Please design the front half of the toy robot's helmet-shaped head. Datum: neck axis at the body's shoulder, z up, face toward -y, mm.

- Neck: 20 diameter, flats 18 apart facing front and back; a 24.4 flange starts at z 2.1.
- Rear half: meets you on y = 0 with a lip 1.2 high, 0.95 inside the skin, left out at the neck and for 11.7 above and below the ears' axis. Its 2.3 x 8 screws come from behind at x ±15, z 8.7 (posts end at y -7) and x ±9, z 47.2 (y -10).
- Ear caps: axis at z 29; flange 21 diameter from x 28.8 to 30, then 19.2 diameter outward.
- Visor: a 1.45 sheet inside the face, z 16 to 38, with tabs beyond it for 2.2 holes at x ±9, z 13.9 (backs at y -22) and x 0, z 40.1 (y -22.6). The eyes behind it sit at x ±12.5, z 27.7.

The head must not turn. It takes a 1.5 J fall. 200,000 a year.

The face is what the buyer sees, so I mould it in white ABS from a polished cavity. It parts on y = 0, the helmet's widest plane, and the outside needs no slides.

The wall is 1.8 mm, which also lets the helmet's floor fit the 2.1 mm gap under the neck flange. The neck hole is 20.3 mm with flats 18.2 mm apart, and that keys the head. A helmet radius of 29.5 mm brings the skin out to the ears. Raised rings there reach x 31.3 and hold a half groove for each ear flange.

The window is about 48 x 19 mm with a bevelled edge, and takes in both eyes. Three studs of about 2 mm pass through the visor's holes and are staked over. Four 4.8 mm bosses with 1.8 mm pilots take the screws. The crest and two side ribs are hollow behind, to avoid thick sections. The brow, chin grille and forehead oval are moulded relief.

CAD program (build123d, mm):

```python
"""Head front. Here z is counted from the floor: the brief's datum lies at z 108.3."""

import math
from bisect import bisect
from functools import cache
from build123d import *

WALL = 1.8
LIP_HEIGHT = 1.2
LIP_INSET = 0.95
LIP_PLAY = 0.08
HELMET = ((108.2, 0), (108.3, 6), (108.5, 12.5), (109.1, 17.3), (110.7, 21.5), (113.5, 24.6), (117.7, 27), (125, 28.8), (134, 29.5), (142, 29.1), (149, 27.7), (156, 24.5),
          (161, 20.3), (165.5, 13.3), (168, 6), (168.7, 0))  # z, radius
HEAD_Z = 137.3
VISOR = ((0, 144.7), (12, 144), (24.3, 140.9), (24.3, 134), (23, 129), (17, 127.1), (9.5, 126), (0, 125.6))
VISOR_BEVEL, VISOR_DIP = 1.9, (5.5, 1.1)  # the dip in the middle of the lower bevel: half width, depth
BROW = ((0, 153), (13, 151.9), (23, 148), (26.2, 144.2), (26.4, 142.4), (22, 139.4), (12, 141), (0, 141.5))
CHIN_PLATE, CHIN_HEIGHT = ((-5.6, 111.4), (5.6, 111.4), (6.8, 119.2), (-6.8, 119.2)), 0.5
CHIN_RIBS = ((117.6, 6.1), (115.8, 5.8), (114, 5.5), (112.4, 5.2))  # z, half length
CREST = ((0, 6), (1.1, 5.6), (2, 4.3), (3.2, 2.7), (4.6, 1.3), (5.5, -0.2), (5.7, -2))  # x, height over the helmet: hollow flanks
CREST_NOSE = ((36, 0.3, 0.15), (38, 0.66, 0.4), (41, 0.88, 0.58), (45, 0.98, 0.74), (50, 1, 0.88), (55, 1, 0.97), (60, 1, 1))  # degrees above the line of sight, share of width and height
CREST_RADIUS, CREST_ROOM = 31, (5.6, 5.4)  # half width and height, before the wall is taken off
JEWEL_POCKET = (159.6, 3.6, 23.2)  # z, diameter, depth
JEWEL_AT, JEWEL_TILT = (-20.2, 159.8), 30
RIB_X, RIB_FROM, RIB_HEIGHT, RIB_WIDTH = 14.3, 52, 2.5, 7.4
EAR_RING_D = 23.4
EAR_RING_X = 31.3
EAR_D = 19.2
PILOT_D = 1.8
BOSS_D = 4.8
DRAFT = 0.6
HEAD_SCREWS = ((15, 117, -7, -17.5), (9, 155.5, -10, -20.4))
STUD_D, STUD_HEAD = 2, (3.4, 0.8)  # heat-staked studs for the visor
VISOR_STUDS = ((-9, 122.2, -22), (9, 122.2, -22), (0, 148.4, -22.6))  # x, z, y under the head
NECK_D = 20
NECK_FLATS = 18
EAR_FLANGE_D, EAR_FLANGE_X, EAR_FLANGE = 21, 28.8, 1.2


def loop(points):
    return Wire([Edge.make_spline(points, periodic=True, parameters=list(range(len(points) + 1)))])


def between(rows, z):
    k = min(max(bisect([r[0] for r in rows], z), 1), len(rows) - 1)
    t = (z - rows[k - 1][0]) / (rows[k][0] - rows[k - 1][0])
    return [a + (b - a) * t for a, b in zip(rows[k - 1], rows[k])]


@cache
def meridian(profile, inset, count=0):
    """Points of a turned form's outline (place along the axis, radius), drawn in by inset."""
    curve = Edge.make_spline([Vector(*p) for p in profile])
    spots = [(curve.position_at(k / (count or 20)), curve.tangent_at(k / (count or 20))) for k in range((count or 20) + 1)]
    return [(p.X + inset * t.Y, max(p.Y - inset * t.X, 0) if p.Y > 1e-6 else 0) for p, t in spots]


def turned_depth(profile, inset=0.0):
    """The depth of a turned form's front at a distance across, and a place along, its axis."""
    return lambda across, along: math.sqrt(max(between(meridian(profile, inset, 120), along)[1] ** 2 - across ** 2, 0))


def both_sides(half):
    return (*half, *((-x, z) for x, z in half[-2:0:-1]))


def mirrored(points):
    return tuple((-x, z) for x, z in points[::-1])


def curved(points):
    """A smooth outline through the points."""
    return Wire([Edge.make_spline([Vector(*p) for p in points], periodic=True)])


def cornered(points, radius):
    """An outline round a polygon: sharp corners are rounded over radius, blunt ones flow into their sides."""
    corners, edges = [Vector(*p) for p in points], []
    arcs = []
    for before, here, after in zip(corners[-1:] + corners, corners, corners[1:] + corners[:1]):
        blunt = (here - before).get_angle(after - here) < 45
        arcs.append([here + (p - here) * (0.49 if blunt else min(radius / (p - here).length, 0.49)) for p in (before, after)])
    for here, (start, end), (following, _) in zip(corners, arcs, arcs[1:] + arcs[:1]):
        edges += [Edge.make_bezier(start, here, end), Edge.make_line(end, following)]
    return Wire(edges)


@cache
def traced(points, radius=0.0, count=36):
    """Even steps round an outline, smooth or with corners of that radius: each point and its outward way."""
    wire = cornered(points, radius) if radius else curved(points)
    spots = [wire.position_at(k / count) for k in range(count)]
    if sum(a.cross(b).Z for a, b in zip(spots, spots[1:] + spots[:1])) < 0:
        spots.reverse()
    ways = [(spots[(k + 1) % count] - spots[k - 1]).normalized() for k in range(count)]
    return tuple((p, Vector(t.Y, -t.X)) for p, t in zip(spots, ways))


def lifted(depth, x, z, height):
    """The point that stands so high over a front at (x, z)."""
    slope = math.hypot(depth(x + 0.2, z) - depth(x - 0.2, z), depth(x, z + 0.2) - depth(x, z - 0.2)) / 0.4
    return Vector(x, -depth(x, z) - height * math.hypot(1, 1.6 * math.tanh(slope / 1.6)), z)


def ring(outline, depth, grow, height):
    return loop([lifted(depth, (p + n * grow).X, (p + n * grow).Y, height) for p, n in outline])


def flat_ring(outline, grow, y):
    return loop([Vector((p + n * grow).X, y, (p + n * grow).Y) for p, n in outline])


def cap(outline, depth, grow, height, dome=0.0):
    """The face inside a ring, which follows the front at that height."""
    rim = [p + n * grow for p, n in outline]
    centre = sum(rim, Vector()) / len(rim)
    over, under = (min((p for p in rim if way * (p - centre).Y > 0), key=lambda p: abs(p.X - centre.X)) for way in (1, -1))
    middle = Vector(centre.X, (over.Y + under.Y) / 2)
    rings = [loop([lifted(depth, q.X, q.Y, height + dome * (1 - f * f)) for q in (middle + (p - middle) * f for p in rim)]) for f in (1, 0.8, 0.6, 0.4, 0.2)]
    return Shell.make_loft([*rings, Vertex(lifted(depth, middle.X, middle.Y, height + dome))]).faces()


def closed(faces):
    solid = Solid(Shell(faces))
    return solid if solid.volume > 0 else solid.fix()


def panel(outline, depth, low, high, grow=0.0, lean=0.1, dome=0.0):
    """A slab between two heights over a front, with crisp edges."""
    side = Shell.make_loft([ring(outline, depth, grow, low), ring(outline, depth, grow - lean, high)], ruled=True)
    return closed([*cap(outline, depth, grow, low), *side.faces(), *cap(outline, depth, grow - lean, high, dome)])


def bead(start, end, depth, width, height):
    """A round rib across a front, from one (x, z) to another."""
    a, b = Vector(*start), Vector(*end)
    length, sections = (b - a).length, []
    nose = [(0, 0.25), (0.1 * width, 0.62), (0.28 * width, 0.9), (0.55 * width, 1)]
    middle = round(length / width)
    steps = [*nose, *((nose[-1][0] + (length - 2 * nose[-1][0]) * k / middle, 1) for k in range(1, middle)), *((length - s, f) for s, f in nose[::-1])]
    for s, f in steps:
        p = a + (b - a) * s / length
        turns = [k * math.pi / 4 - math.pi / 2 for k in range(8)]
        sections.append(loop([lifted(depth, p.X, p.Y + f * 0.53 * width * math.cos(t), (f * 1.4 * math.sin(t) - 0.4) * height) for t in turns]))
    return Solid.make_loft(sections)


def about_x(points, y=0.0, z=0.0):
    """A ring or disc round a line along x, from the corners of its section (x, radius)."""
    return Solid.revolve(Face(Wire.make_polygon([(x, y, z - r) for x, r in points])), 360, Axis((0, y, z), (1, 0, 0))).rotate(Axis((0, y, z), (1, 0, 0)), 40)


def spheroid(radius, length):
    """An egg along z."""
    arc = Edge.make_ellipse(length, radius, Plane((0, 0, 0), (0, 0, 1), (1, 0, 0)), 180, 360)
    return Solid.revolve(Face(Wire([arc, Edge.make_line(arc @ 1, arc @ 0)])), 360, Axis.Z)


def other_side(shape):
    return shape.mirror(Plane.YZ)


def pair(shape):
    return [shape, other_side(shape)]


def half_section(profile, inset):
    """A turned form's outline from axis to axis; an open end is closed by a shallow cone, for draft."""
    if not profile[0][1]:
        return meridian(profile, inset), []
    start = profile[0][0] + inset
    rim = (start, between(meridian(profile, inset, 120), start)[1])
    return [rim, *(p for p in meridian(profile, inset) if p[0] > start + 0.6)], [(start - 0.04 * rim[1], 0)]


def turned(profile, inset, place):
    """A turned form from its outline; place gives the point for (along, radius)."""
    curve, apex = ([place(*p) for p in points] for points in half_section(profile, inset))
    corners = [curve[-1], *apex, curve[0]]
    section = Face(Wire([Edge.make_spline(curve), *(Edge.make_line(p, q) for p, q in zip(corners, corners[1:]))]))
    return Solid.revolve(section, 360, Axis(corners[1], corners[0] - corners[1]))


def seam_of_turned(profile, inset, place):
    curve, apex = half_section(profile, inset)
    sides = [[place(along, way * r) for along, r in curve] for way in (1, -1)]
    return Face(Wire([*map(Edge.make_spline, sides), *(Edge.make_line(place(*p), side[0]) for p in apex for side in sides)]))


def seam_prism(faces, height):
    """The joined sections, raised toward the front."""
    faces = [f if f.normal_at().Y < 0 else -f for f in faces]
    return Solid.extrude(faces[0].fuse(*faces[1:]).face() if faces[1:] else faces[0], (0, -height, 0))


def rod(start, end, diameter, draft=0.0):
    length = (end - start).length
    at = Plane(start, z_dir=end - start)
    if not draft:
        return Solid.make_cylinder(diameter / 2, length, at)
    return Solid.make_cone(diameter / 2, diameter / 2 + length * math.tan(math.radians(draft)), length, at)


def y_rod(x, z, diameter, y0, y1, draft=0.0):
    return rod(Vector(x, y0, z), Vector(x, y1, z), diameter, draft)


def z_rod(x, y, diameter, z0, z1, draft=0.0):
    return rod(Vector(x, y, z0), Vector(x, y, z1), diameter, draft)


def z_pilot(x, y, mouth, floor, diameter=PILOT_D):
    """A screw's pilot hole, of its size half way down."""
    return z_rod(x, y, diameter + abs(mouth - floor) * math.tan(math.radians(DRAFT)), mouth, floor, -DRAFT)


def y_pilot(x, z, mouth, floor, diameter=PILOT_D):
    return z_pilot(x, -z, mouth, floor, diameter).rotate(Axis.X, -90)


def block(us, vs, levels, draft, radius, place):
    (u0, u1), (v0, v1), rise = sorted(us), sorted(vs), place(0, 0, levels[1] - levels[0])
    wires = [Wire.make_polygon([place(u, v, level) for u, v in ((u0 - g, v0 - g), (u1 + g, v0 - g), (u1 + g, v1 + g), (u0 - g, v1 + g))])
             for level, g in zip(levels, (0, rise.length * math.tan(math.radians(draft))))]
    solid = Solid.make_loft(wires, ruled=True) if draft else Solid.extrude(Face(wires[0]), rise)
    return solid.fillet(radius, [e for e in solid.edges() if abs((e @ 1 - e @ 0).dot(rise)) > 1e-6]) if radius else solid


def y_block(xs, zs, ys, draft=0.0, radius=0.0):
    return block(xs, zs, ys, draft, radius, lambda x, z, y: Vector(x, y, z))


def z_block(xs, ys, zs, draft=0.0, radius=0.0):
    return block(xs, ys, zs, draft, radius, Vector)


def span(middle, half):
    return middle - half, middle + half


def beyond(y, way):
    """All that lies on one side of a plane of constant y."""
    return y_block((-90, 90), (-90, 220), (y, y + way * 90))


def window(outline, depth, bevel, high, low, back):
    """A window through a front, bevelled between two heights; bevel gives its width for each point and its outward way."""
    mouth = tuple((p + n * bevel(p, n), n) for p, n in outline)
    return Solid.make_loft([flat_ring(mouth, 0, -45), ring(mouth, depth, 0, high), ring(outline, depth, 0, low), flat_ring(outline, 0, back)], ruled=True)


@cache
def helmet(inset):
    return turned(HELMET, inset, lambda z, r: Vector(r * 0.26, r * math.sqrt(1 - 0.26 ** 2), z))


def head_seam(inset):
    return [seam_of_turned(HELMET, inset, lambda z, r: Vector(r, 0, z))]


def helmet_point(x, angle, height):
    """The point so high over the helmet, on the ray at that angle from the line through the ears."""
    c, s = math.cos(math.radians(angle)), math.sin(math.radians(angle))
    near, far = 10.0, 34.0
    for _ in range(24):
        r = (near + far) / 2
        near, far = (r, far) if HEAD_Z + r * s < HELMET[-1][0] and r * abs(c) < turned_depth(HELMET)(x, HEAD_Z + r * s) else (near, r)
    return Vector(x, -(near + height) * c, HEAD_Z + (near + height) * s)


@cache
def helmet_rib(inset):
    start, half = RIB_FROM + 2 * inset, 0.53 * RIB_WIDTH - 0.6 * inset
    nose = [(start + a, f) for a, f in ((0, 0.2), (1.5, 0.55), (4, 0.82), (8, 0.97), (14, 1), (21, 1), (28, 1))]
    turns = [k * math.pi / 5 - math.pi / 2 for k in range(10)]
    return Solid.make_loft([loop([helmet_point(RIB_X + f * half * math.cos(t), angle, (f * (1.35 if math.sin(t) > 0 else 0.6) * math.sin(t) - 0.3) * RIB_HEIGHT - 1.1 * inset) for t in turns])
                            for angle, f in [*nose, (90, 1), *((180 - a, f) for a, f in nose[::-1])]])


EAR_AXIS = Axis((0, 0, HEAD_Z), (-1, 0, 0))


def crest_section(angle, wide=1, high=1):
    foot = CREST[-1][1]
    points = [Vector(x * wide, -CREST_RADIUS - foot - (h - foot) * high, HEAD_Z) for x, h in (*mirrored(CREST[1:]), *CREST)]
    return Wire([Edge.make_spline(points, parameters=list(range(len(points)))), Edge.make_line(points[-1], points[0])]).rotate(EAR_AXIS, angle)


def crest():
    """It runs out into the helmet at both ends, round the jewel."""
    start = CREST_NOSE[-1][0]
    nose = Solid.make_loft([crest_section(*step) for step in CREST_NOSE])
    return Solid.revolve(Face(crest_section(start)), 180 - 2 * start, EAR_AXIS).fuse(nose, nose.mirror(Plane.XZ))


def crest_room(inset):
    foot, top = CREST_ROOM[0] - 1.3 * inset, CREST_ROOM[1] - 1.2 * inset
    section = ((-foot - 1, -6), (-foot, 0.2), (0.45 * inset - 1.4, top), (1.4 - 0.45 * inset, top), (foot, 0.2), (foot + 1, -6))
    face = Face(Wire.make_polygon([(x, -CREST_RADIUS - h, HEAD_Z) for x, h in section]))
    return Solid.revolve(face.rotate(EAR_AXIS, 36), 108, EAR_AXIS) & y_block((-9, 9), (HEAD_Z, HEAD_Z + 45), span(0, 21.5 - 0.6 * inset))


def jewel_pockets(grow=0.0):
    z, diameter, depth = JEWEL_POCKET
    return [y_rod(0, z, diameter + 2 * grow, way * (depth + grow), way * 15, 5) for way in (1, -1)]


@cache
def head_form():
    """The helmet with its crest, ribs and ear rings."""
    ring_r, boss = EAR_RING_D / 2, Pos(0, *JEWEL_AT) * Rot(-JEWEL_TILT, 0, 0) * Rot(0, 0, 90) * spheroid(4.9, 7)
    with BuildPart() as form:
        add(helmet(0))
        add(crest())
        add([boss, boss.mirror(Plane.XZ)])
        add(pair(helmet_rib(0)))
        add(pair(about_x([(24, 0), (24, ring_r + 0.3), (EAR_RING_X - 0.9, ring_r), (EAR_RING_X - 0.3, ring_r - 0.5), (EAR_RING_X, 9), (EAR_RING_X, 0)], z=HEAD_Z)))
    return form.part


@cache
def head_room():
    with BuildPart() as room:
        add(helmet(WALL))
        add([crest_room(WALL), *pair(helmet_rib(WALL))])
        add(jewel_pockets())
    return room.part


def left_and_right(screws):
    return [(way * x, *rest) for x, *rest in screws for way in (1, -1)]


def front_void(room, seam, gaps=()):
    """All that a front shell leaves free: its room, the back's side of the seam and the rebate for the lip."""
    rebate = seam_prism(seam(LIP_INSET - LIP_PLAY), LIP_HEIGHT + 0.2)
    return beyond(0, 1).fuse(rebate.cut(*(y_block(xs, zs, (1, -3)) for xs, zs in gaps)) if gaps else rebate).fuse(room)


def bosses(screws):
    return [y_rod(x, z, BOSS_D, meet, -45, 2 * DRAFT) for x, z, meet, _ in screws]


def pilots(screws):
    return [y_pilot(x, z, meet + 0.2, floor) for x, z, meet, floor in screws]


def studs(places, staked):
    """Studs through the visor's tabs: with the heads that the hot tool forms, or as long as they are moulded."""
    head_d, head = STUD_HEAD
    if staked:
        return [y_rod(x, z, STUD_D - 0.1, y, -35, 1).fuse(y_rod(x, z, head_d, y, y + head)) for x, z, y in places]
    return [y_rod(x, z, STUD_D - 0.2, y + head * (head_d / (STUD_D - 0.15)) ** 2, -35, 1) for x, z, y in places]


def head_bores():
    """The keyed hole for the neck, and the grooves that trap the ears."""
    inner, outer = EAR_FLANGE_X - 0.2, EAR_FLANGE_X + EAR_FLANGE + 0.05
    groove, mouth = EAR_FLANGE_D / 2 + 0.15, EAR_D / 2 + 0.1
    ear = about_x([(22, 0), (22, mouth - 0.4), (inner - 0.1, mouth - 0.4), (inner, groove), (outer, groove), (outer + 0.07, mouth), (34, mouth), (34, 0)], z=HEAD_Z)
    return [z_rod(0, 0, NECK_D + 0.3, 105, 112) & z_block((-15, 15), span(0, NECK_FLATS / 2 + 0.1), (104, 113)), *pair(ear)]


def visor_outline():
    outline = traced(both_sides(VISOR), 1.6, 56)
    return outline[5:] + outline[:5]


def visor_bevel(point, way):
    half, depth = VISOR_DIP
    return 0.4 + VISOR_BEVEL * (1 - max(way.Y, 0) ** 2) + depth * max(1 - (point.X / half) ** 2, 0) * (way.Y < 0)


staked = True

screws, front = left_and_right(HEAD_SCREWS), turned_depth(HELMET)
with BuildPart() as void:
    add(front_void(head_room(), head_seam, [((-32, 32), span(HEAD_Z, EAR_RING_D / 2 - 0.2))]))
    add([*bosses(screws), *studs(VISOR_STUDS, staked)], mode=Mode.SUBTRACT)
with BuildPart() as shell:
    add(head_form())
    add(Pos(0, *JEWEL_AT) * Rot(-JEWEL_TILT, 0, 0) * Pos(0, -3.4, 0) * Rot(0, 0, 90) * spheroid(3.1, 5))
    add([panel(traced(both_sides(BROW), 1.2, 56), front, -0.5, 0.5, lean=0.3), panel(traced(CHIN_PLATE, 0.9, 36), front, -0.5, CHIN_HEIGHT, lean=0.2)])
    add([bead((-half, z), (half, z), lambda x, z: -lifted(front, x, z, CHIN_HEIGHT).Y, 1.4, 0.4) for z, half in CHIN_RIBS])
    add(void.part, mode=Mode.SUBTRACT)
    add(window(visor_outline(), front, visor_bevel, 0.8, -1.1, -4), mode=Mode.SUBTRACT)
    add([*head_bores(), *pilots(screws)], mode=Mode.SUBTRACT)

result = shell.part
```
